Along each side of the robot's boom, hoses and cables need a protected way, and a drag chain needs something to roll on. One design should serve both sides: 400 a year.

Positions are along the boom from its pivot. The lines are two hoses of 12 mm and two of up to 9 mm, with a few thin sensor leads. The boom's side offers fixing points at 335 and 1,125 mm, through tabs that are welded to the duct and hold it 10 mm off the boom. The chain is 62 mm wide. Its fixed bracket sits on top of the duct from 1,192 to 1,232 mm, with two M6 screws at 1,212 mm, 36 mm apart across. They go into a tapped steel pad, 40 × 54 × 8 mm, that is welded under the duct's top wall. The duct's outer face takes a row of five M5 screws, 215 mm apart from 295 mm on and 13 mm below its middle. As the boom retracts, the chain's bend rolls back to 508 mm. Expect rain, grit and knocks from panes and racks.

Stock rectangular tube gives a closed way for the lines and a flat track for the chain in one piece. I choose 70 × 50 × 3 mm in S235, sawn to length, drilled and tapped. The tabs and the pad are welded on next, and only then is the whole zinc plated: welding over zinc gives off harmful fumes and burns the coating away. Its wall stands up to knocks better than thin trunking.

The 70 mm width is 4 mm more than the 62 mm chain on each side, but the tube's corners, rounded to 6 mm, leave a flat of 58 mm. The chain rests on its two side bands, each 6 mm wide. Their outer 2 mm overhang this flat, where the corner has dropped by only 0.3 mm; their inner 4 mm bear, which is enough. Inside, 64 mm takes the four main lines side by side, 42 mm in all, so none has to cross another.

The tube runs from 245 to 1,235 mm. The front end supports the whole chain bracket, and the rear end lies well behind the furthest point of the chain's bend. Two 6.6 mm holes in the top wall pass the bracket's screws. A row of five M5 threads goes through both side walls, so the same piece fits left and right.

The lines bend over the inner edges of the sawn ends on their way in and out. Left sharp, these edges would chafe through hoses and cables, so I round them to 1 mm at both ends. Burrs inside the drilled holes would do the same harm. A flap wheel on a long shaft takes them off after tapping, before the pad is welded in and stands in its way.

The model, in FreeCAD:

```python
"""Duct."""

import FreeCAD as App
import Part
from FreeCAD import Vector

CLEAR = {3: 3.4, 4: 4.5, 5: 5.5, 6: 6.6, 8: 9, 10: 11, 12: 13.5, 16: 17.5, 20: 22}
DUCT_U = (245, 1235)
DUCT_W = 70
DUCT_H = 50
DUCT_SCREWS = [(295 + 215 * k, -13) for k in range(5)]  # on its face, from its centre line
CHAIN_H = 44
CHAIN_TAB = 40
CHAIN_FIXED_U = 1170
DUCT_WALL = 3
MOUTH_R = 1  # on the inner edges of both ends, over which the lines bend
Y, Z = Vector(0, 1, 0), Vector(0, 0, 1)


def bore(shape, point, way, d, depth):
    return shape.cut(Part.makeCylinder(d / 2, depth, Vector(*point), way))


CHAIN_SCREWS = [(CHAIN_H / 2 + CHAIN_TAB / 2, y) for y in (-18, 18)]  # from the end link's pin


def rounded_bar(w, h, length, corner):
    bar = Part.makeBox(length, w, h, Vector(0, -w / 2, -h / 2))
    return bar.makeFillet(corner, [e for e in bar.Edges if e.BoundBox.XLength > length / 2])


def box_tube(w, h, wall, length, corner=None):
    corner = corner or 2 * wall
    outside = rounded_bar(w, h, length, corner)
    inside = rounded_bar(w - 2 * wall, h - 2 * wall, length, corner - wall)
    return outside.cut(inside)


duct = box_tube(DUCT_W, DUCT_H, DUCT_WALL, DUCT_U[1] - DUCT_U[0])
duct = duct.translated(Vector(DUCT_U[0], 0, 0))

ends = [face for face in duct.Faces if face.BoundBox.XLength < 0.01]
mouths = [
    edge
    for end in ends
    for wire in end.Wires
    if not wire.isSame(end.OuterWire)
    for edge in wire.Edges
]
duct = duct.makeFillet(MOUTH_R, mouths)

for u, y in CHAIN_SCREWS:
    duct = bore(duct, (CHAIN_FIXED_U + u, y, DUCT_H / 2), -Z, CLEAR[6], DUCT_WALL)
for u, v in DUCT_SCREWS:
    duct = bore(duct, (u, -DUCT_W / 2, v), Y, 5, DUCT_W)  # burrs off inside, here and at the chain's screws

result = duct
Part.show(result)
```
